In a servo's gear train this wheel is driven 5:1 by the motor's steel pinion, which has 10 teeth of module 0.3 with a profile shift of 0.4, at 9 mm centres. It is pressed onto the stub of a second pinion, 11 teeth of module 0.3 with a shift of 0.45, turned down to 3.5 mm across the tips and 0.9 mm long; from the stub's shoulder the case's deck lies 1.2 mm below, the pin's 5 mm bush, which stands out of the deck, 1 mm below, another wheel turns 0.3 mm above, and the motor pinion's teeth reach from 1.1 below to 0.9 above. It carries 0.07 N m at stall, runs at up to 5,800 rpm in grease, and is made 100,000 times a year.

The space between deck and next wheel is 1.5 mm, and the load is light: 0.07 N m at 7.5 mm is 9 N. A flat disc 0.8 mm thick is enough and leaves 0.4 mm to the deck and 0.2 mm to the bush.

Hard phosphor bronze runs well against the steel pinion. At this thickness the blank comes from strip, which wastes less time than parting discs off a bar; it is then broached and hobbed.

The 9 mm centres equal the unshifted distance, 0.3 x 60 / 2, so the 50 teeth take a shift of -0.4 to match the pinion. The tips are 15.36 mm across.

The bore is toothed to fit the stub. Its flanks are size for size and carry the torque; only the stub's tips are tight, by 0.02 mm, so the press hardly squeezes the pinion's running bore.

The part in CadQuery (millimetres):

```python
"""First wheel, standing on z = 0; its top, at z = 0.8, meets the stub's shoulder."""

import math
import cadquery as cq

CENTRES_1 = 9
CENTRES_2 = 9.5
STAGE_1 = (0.3, 10, 50, 0.4, CENTRES_1, 0.07)
STAGE_2 = (0.3, 11, 52, 0.45, CENTRES_2, 0.06)
PRESSURE_ANGLE, PINION_BACKLASH = 20, 0.01  # the wheel takes the rest
WHEEL_1_Z = (24.4, 25.2)  # underside and top, above the servo's base
STUB_1 = (3.5, 3.0)
STUB_PRESS = 0.02  # on the tips alone, so that the pinion's bore keeps its size


def polar(radius, degrees):
    return radius * math.cos(math.radians(degrees)), radius * math.sin(math.radians(degrees))


def span(heights):
    return heights[1] - heights[0]


def involute(angle):
    return math.tan(angle) - angle


def pinion_of(stage):
    module, teeth, _, shift, _, _ = stage
    return module, teeth, shift, PINION_BACKLASH


def wheel_of(stage):
    """Its shift is what the centres leave after the pinion's."""
    module, pinion_teeth, teeth, pinion_shift, centres, backlash = stage
    pressure, mean_teeth = math.radians(PRESSURE_ANGLE), (pinion_teeth + teeth) / 2
    working = math.acos(module * mean_teeth * math.cos(pressure) / centres)
    both_shifts = mean_teeth * (involute(working) - involute(pressure)) / math.tan(pressure)
    return module, teeth, round(both_shifts - pinion_shift, 2), round(backlash - PINION_BACKLASH, 2)


def tip_d(gear):
    module, teeth, shift, _ = gear
    return module * (teeth + 2 + 2 * shift)


def half_tooth(gear, radius):
    """Half the angle of an involute tooth at a radius."""
    module, teeth, shift, backlash = gear
    pressure, pitch_r = math.radians(PRESSURE_ANGLE), module * teeth / 2
    here = math.acos(min(1, pitch_r * math.cos(pressure) / radius))
    thickness = module * (math.pi / 2 + 2 * shift * math.tan(pressure)) - backlash
    return math.degrees(thickness / (2 * pitch_r) + involute(pressure) - involute(here))


def gear_outline(gear):
    """Involute teeth with rounded roots, the first one on +x."""
    module, teeth, _, _ = gear
    pitch, tip = 360 / teeth, tip_d(gear) / 2
    root = tip - 2.25 * module
    foot = root + 0.3 * module
    flank = (foot, (foot + tip) / 2, tip)
    outline = cq.Workplane("XY").moveTo(*polar(foot, -half_tooth(gear, foot)))
    for k in range(teeth):
        middle = k * pitch
        rising, falling = ([polar(r, middle + side * half_tooth(gear, r)) for r in flank] for side in (-1, 1))
        outline = (
            outline.threePointArc(rising[1], rising[2])
            .threePointArc(polar(tip, middle), falling[2])
            .threePointArc(falling[1], falling[0])
            .threePointArc(polar(root, middle + pitch / 2), polar(foot, middle + pitch - half_tooth(gear, foot)))
        )
    return outline.close()


def serration(pinion, stub):
    """Corners of the broached bore that takes a pinion's stub teeth: tight on their tips, size for size on their flanks."""
    outer, inner = (stub[0] - STUB_PRESS) / 2, stub[1] / 2
    flank = (inner, (inner + outer) / 2, outer)
    corners = (*((r, -1) for r in flank), (outer, 0), *((r, 1) for r in flank[::-1]))
    return [polar(r, k * 360 / pinion[1] + side * half_tooth(pinion, r)) for k in range(pinion[1]) for r, side in corners]


gear = wheel_of(STAGE_1)
width = span(WHEEL_1_Z)
its_pinion = pinion_of(STAGE_2)
stub = STUB_1

bore = cq.Workplane("XY").polyline(serration(its_pinion, stub)).close().extrude(width)

result = gear_outline(gear).extrude(width).cut(bore)
```
